A 1 kg desk globe needs something between its plastic underside and a polished desk, which it must not scratch. The underside is flat between radii of 14.8 and 66.1 mm; inside that is a well with a screw head that a driver must reach. A chromed metal edge of 68 mm radius lies 0.5 mm higher than the flat and must stay off the desk, even with a hand pressing down with 50 N and the pad squeezed to half its thickness. The globe's resistance to tipping depends on how far out it is supported. Yearly need: 40,000.

Soft and cheap points to self-adhesive felt, cut from stock sheet on a steel-rule die.

I take 1.5 mm felt. The metal edge then stands 2 mm above the desk, and still 1.25 mm when the felt is pressed to half. The pressure is low: 60 N over about 13,000 mm² is under 0.005 MPa.

The outer radius is 66 mm, which uses the flat almost to its end, because every millimetre there adds to the lever that resists tipping. The hole is 30 mm across. It clears the rounded mouth of the well, so the screw can be reached with the pad in place and no felt hangs over the opening.

A plain ring is all the job needs, and its wide web cuts cleanly.

The part in FreeCAD (millimetres):

```python
"""Felt pad."""

import FreeCAD as App
import Part
from FreeCAD import Vector

PAD_T, PAD_R, PAD_BORE_R = 1.5, 66, 15

pad = Part.makeCylinder(PAD_R, PAD_T)
bore = Part.makeCylinder(PAD_BORE_R, PAD_T)

result = pad.cut(bore)
Part.show(result)
```
